The rover's body has a plastic tub below and two lids above, one at the nose and one at the tail. We need the rim along which a lid meets the tub. Crews must lift a lid off without tools, and it must return to the same place.

Take the body's centre as datum. Each rim starts 64 mm from it and ends at 829 mm, and is 443 mm wide to either side. The last 350 mm is rounded as a superellipse of exponent 2.26. The rim sits on the edge of a formed shell with a 3 mm wall, flush with its outside. Two 6 mm dowels rise from the chassis at 100 mm either side of the middle, 801 mm out, and pass both rims. Expect dust and rain.

Four a year, two for each lid; one shape for all would be welcome.

A 3 mm shell edge is too narrow to hold anything, so this part turns it into a flat U-shaped rim 30 mm wide, open toward the middle of the body. It is routed from ABS sheet, which glues well to formed plastic and needs no mould for four pieces. A laser would melt the edges and give off hydrogen cyanide.

Magnets hold the lid without tools. Each rim takes five of 15 × 5 mm: two along each side, at 110 and 470 mm, and one at the tip. The sheet is 5 mm thick, like the magnets, so their faces lie flush and meet when the lid closes. Their holes are 15.2 mm, which leaves room for glue and at least 6 mm of plastic to the inner edge.

The magnets only pull; the dowels locate. Their holes are slots, 7 mm long across the body and 6.2 mm wide along it. The length forgives small errors in the dowels' spacing; the width keeps the lid from turning. The dowels stand only 200 mm apart at the tip, so in round 7 mm holes, with 0.5 mm of play all round, the lid could turn by 0.5 / 100 = 0.005 rad, and its open end, 737 mm away, would land up to 3.7 mm to either side. In the slots it turns by 0.1 / 100 = 0.001 rad at most, which moves that end by 0.7 mm, and it can slide 0.4 mm across as well. So the open end returns to within about 1.1 mm, little over a third of the shell's wall. The outline and all holes are symmetric about the middle, so the same piece serves tub and lid at both ends.

The part in CadQuery (millimetres):

```python
"""Seam flange."""

import math
import cadquery as cq

SHELL_GAP = 64  # the rims start this far before and behind the body's centre
PLAN_END, PLAN_FULL = 0.79, 2.26  # length of the round ends in half widths, and their fullness
SEAM_HALF, SEAM_LONG, SEAM_WIDTH, SEAM_T = 443, 829, 30, 5  # the flat rim of each shell
MAGNET_D = 15
MAGNETS = [(-427, 110), (427, 110), (-427, 470), (427, 470), (0, 813)]
STAY_X = 100
STAY_SPAN = (718, 801)
DOWEL = (6, 20)


def spaced(points, count):
    """Points at even steps along a line of many."""
    run = [0]
    for a, b in zip(points, points[1:]):
        run.append(run[-1] + (b - a).Length)
    spots = [(sum(r <= s for r in run) - 1, s) for s in (run[-1] * k / count for k in range(1, count))]
    return [points[0], *(points[i] + (points[i + 1] - points[i]) * ((s - run[i]) / (run[i + 1] - run[i])) for i, s in spots), points[-1]]


def round_end(half, long):
    """Points of the body's plan from one side round an end to the other."""
    end = PLAN_END * half
    quarter = [cq.Vector(half * abs(math.cos(turn := k * math.pi / 400)) ** (2 / PLAN_FULL), long - end + end * math.sin(turn) ** (2 / PLAN_FULL)) for k in range(201)]
    quarter = spaced(quarter, 8)
    return quarter + [cq.Vector(-p.x, p.y) for p in quarter[-2::-1]]


def seam_plan(inset=0, start=SHELL_GAP):
    """One half of the body, seen from above, at the seam between the shells."""
    half, end = SEAM_HALF - inset, round_end(SEAM_HALF - inset, SEAM_LONG - inset)
    return (
        cq.Workplane("XY")
        .spline(end, tangents=[(0, 1), (0, -1)], scale=False)
        .lineTo(-half, start)
        .lineTo(half, start)
        .close()
    )


flange = (
    seam_plan()
    .extrude(SEAM_T)
    .cut(seam_plan(SEAM_WIDTH, 0).extrude(SEAM_T))
    .pushPoints(MAGNETS)
    .circle(MAGNET_D / 2 + 0.1)
    .cutBlind(SEAM_T)
    .pushPoints([(-STAY_X, STAY_SPAN[1]), (STAY_X, STAY_SPAN[1])])
    .slot2D(DOWEL[0] + 1, DOWEL[0] + 0.2)  # close along the body, so that the lid can't turn
    .cutBlind(SEAM_T)
)

result = flange
```
